Splashes from every direction, below included, must stay out of a mains switch box on a vacuum pump (IP44), which this lid closes. The box's rim measures 186 x 120 mm outside, with 7 mm corner radii; its walls are 2.5 mm thick and lean in by 1.5° below the rim. From the rim's centre, posts level with the rim stand at x = ±86.5, y = ±53.5, with holes for 3.5 x 13 mm tapping screws. Up to 25 mm is free above the rim. The lid must insulate, resist flame, and come off with a screwdriver. 3,000 a year.

Water should run off and not stand on the joint. The top is therefore a shallow dome of 700 mm radius, 15 mm high in the middle and about 6 mm lower at the ends. A lip round the edge hangs 2.5 mm below the rim, with about 0.35 mm of play, so a splash from the side meets the lip before the joint. That saves a gasket; the splash test, from below too, must confirm it.

The lid is moulded in PC-ABS V0 for insulation and flame resistance, 2.5 mm thick, in a plain two-part mould. At each corner a column, 13.7 mm across at its foot, rests on the box's post. A well, 9.1 mm across at its mouth and 8.8 mm at its floor, keeps the screw's head out of the way; the floor lies 2.5 mm above the rim. But the wells catch water: about 4 mm of it can stand over each screw's 4 mm hole, and under a bare head it would seep between column and post into the box. A rubber sealing washer, 8 mm across and 1 mm thick, therefore goes under each screw's head. The head then sits 3.5 mm above the rim, still inside its well, and a 13 mm screw gets 9.5 mm into the post.

The part in build123d (millimetres):

```python
"""Switch box lid."""

from build123d import *

DRAFT = 1.5
PLASTIC = 2.5
SWITCH_BOX = (186, 120)
SWITCH_BOX_R = 7
LID_H, LID_CROWN, LID_SEAT, LID_LIP = 15, 700, 2.5, 2.5
LID_SCREWS = [(x, y) for x in (-86.5, 86.5) for y in (-53.5, 53.5)]
WAYS = {"+X": (1, 0, 0), "-X": (-1, 0, 0), "+Y": (0, 1, 0), "-Y": (0, -1, 0), "+Z": (0, 0, 1), "-Z": (0, 0, -1)}


def side(way, level):
    """The plane at that coordinate, looking that way."""
    return Plane(Vector(WAYS["+" + way[1]]) * level, x_dir=WAYS["+Y" if way[1] == "X" else "+X"], z_dir=WAYS[way])


def on(plane, points):
    """Points of a piece as they fall on a plane."""
    return [tuple(plane.to_local_coords(Vector(p)))[:2] for p in points]


CENTRE = [(0, 0)]


def pad(plane, at, size, height, radius=0, taper=DRAFT):
    """Drafted bosses (size: a diameter) or blocks with round corners (size: two sides) that stand on a plane."""
    with BuildPart() as pads:
        with BuildSketch(plane):
            with Locations(*on(plane, at)):
                RectangleRounded(*size, radius) if radius else Circle(size / 2)
        extrude(amount=height, taper=taper)
    return pads.part


def lid_form(inset):
    """The domed lid filled solid, less inset on walls and crown."""
    with BuildPart() as form:
        with BuildSketch(Plane.XZ), Locations((0, LID_H - LID_CROWN)):
            Circle(LID_CROWN - inset)
            Rectangle(2 * SWITCH_BOX[0], LID_CROWN + 1, align=(Align.CENTER, Align.MIN), mode=Mode.INTERSECT)
        revolve(axis=Axis((0, 0, LID_H - LID_CROWN), (1, 0, 0)), revolution_arc=20)
        add(form.part.rotate(Axis((0, 0, LID_H - LID_CROWN), (1, 0, 0)), -10), mode=Mode.REPLACE)
        add(pad(Plane.XY, CENTRE, [v + 2 - 2 * inset for v in SWITCH_BOX], LID_H + 1, SWITCH_BOX_R + 1 - inset, 3), mode=Mode.INTERSECT)
        fillet(form.faces().sort_by(Axis.Z)[-1].edges(), 3.2 - inset)
    return form.part


with BuildPart() as lid:
    add(lid_form(0))
    add(pad(side("+Z", -LID_LIP), CENTRE, [v + 4.6 for v in SWITCH_BOX], LID_LIP + 1.2, SWITCH_BOX_R + 2.3, 3))  # the lip keeps splashes out
    add(pad(side("-Z", 0), CENTRE, [v + 0.7 for v in SWITCH_BOX], LID_LIP, SWITCH_BOX_R + 0.3, -DRAFT), mode=Mode.SUBTRACT)
    add(lid_form(PLASTIC) - pad(side("-Z", LID_H), LID_SCREWS, 14.5, LID_H), mode=Mode.SUBTRACT)
    add(pad(side("-Z", LID_H), LID_SCREWS, 9.5, LID_H - LID_SEAT), mode=Mode.SUBTRACT)  # a rubber washer, 8 x 1, seals each screw's head to the floor
    with Locations(*LID_SCREWS):
        Hole(2)

result = lid.part
```
